This part is the outer skin of a router spindle's water jacket, and a split clamp of 105 mm bore grips it over 150 mm. All positions run from the front face of the aluminium body inside it. The body has a 103.2 mm collar up to 1.5 mm, then measures 101.04 mm up to 178 mm; a 100.6 mm steel flange follows up to 184 mm. End pieces of 105 mm diameter are screwed on at 0 and 184 mm, and their joints must close fully. Six open water channels, 18 mm wide with 6 mm ribs between, start at 18 mm. O-rings of 2 mm cord lie in 98 mm grooves at 5.5 and 162 mm. An M4 set screw stands at 173 mm, 57° from the top, its outer end 52 mm from the axis. The inhibited water is tested at 5 bar. We need 1,500 a year.

Wet inside and clamped outside, it has to resist rust and wear without a coating, so I take stainless 304, turned from seamless tube, honed inside and ground outside. A 101 mm bore grips the body by 0.04 mm. Aluminium expands more than 304, so the grip tightens as the jacket warms.

The 105 mm outside leaves a 2 mm wall. At 5 bar the water's hoop stress is 0.5 × 50.5 / 2 = 12.6 MPa. The grip adds more: at most 0.04 / 101 × 193,000 = 76 MPa cold, and 0.000006 × 40 × 193,000 = 46 MPa on top if the jacket warms by 40 K. Together that is 135 MPa, under the 205 MPa at which 304 yields.

The sleeve runs from 0.2 to 183.8 mm, so the end screws close their joints and not the sleeve. A 103.4 mm counterbore, ending at 1.5 mm, lands on the body's collar and fixes the position while the sleeve is hot. Behind it the bore tapers from 102.2 to 101 mm over 2 mm. The O-rings measure about 102 mm across in their grooves, so they enter uncut. A 4.2 mm hole clears the set screw, outside the sealed length.

CAD program (build123d, mm):

```python
"""Sleeve."""

from build123d import *

SMALL_EDGE = 0.3
SEAL_LEAD_L = 2
JACKET_D, JACKET_L = 105, 184
SLEEVE_BORE = 101
STOP_L = 1.5
STOP_ROOM_D = 103.4
SLEEVE_MOUTH_D = 102.2
SLEEVE_SHY = 0.2  # at each end, so that the end screws close the joints and not the sleeve
SET_Z = 173
SET_ANGLE = 57
SET_HOLE = 4.2
SET_SCREW_L = 16


def section(*corners):
    """Half section to revolve, through (diameter, z) corners."""
    with BuildSketch(Plane.XZ) as half:
        with BuildLine():
            Polyline([(d / 2, z) for d, z in corners], close=True)
        make_face()
    return half.sketch


def to_axis(*corners):
    return section((0, corners[0][1]), *corners, (0, corners[-1][1]))


def stepped(start, *steps):
    """Half section of a row of cylinders, each given as (diameter, z of its end)."""
    starts = [start] + [z for _, z in steps]
    return to_axis(*[corner for (d, end), z in zip(steps, starts) for corner in ((d, z), (d, end))])


def rims(piece, *circles):
    """The circular edges at each (diameter, z)."""
    return [e for e in piece.edges().filter_by(GeomType.CIRCLE)
            if any(abs(2 * e.radius - d) < 0.1 and abs(e.arc_center.Z - z) < 0.01 for d, z in circles)]


def radial(r, z, angle=0):
    """A face that looks away from the axis."""
    return Rot(Z=angle) * Location((r, 0, z), (0, 90, 0))


end = JACKET_L - SLEEVE_SHY
with BuildPart() as sleeve:
    revolve(stepped(SLEEVE_SHY, (JACKET_D, end)))
    revolve(to_axis((STOP_ROOM_D, 0), (STOP_ROOM_D, STOP_L), (SLEEVE_MOUTH_D, STOP_L),
                    (SLEEVE_BORE, STOP_L + SEAL_LEAD_L), (SLEEVE_BORE, end)), mode=Mode.SUBTRACT)
    chamfer(rims(sleeve, (JACKET_D, SLEEVE_SHY), (JACKET_D, end)), SMALL_EDGE)
    with Locations(radial(JACKET_D / 2, SET_Z, SET_ANGLE)):
        Hole(SET_HOLE / 2, SET_SCREW_L)

result = sleeve.part
```
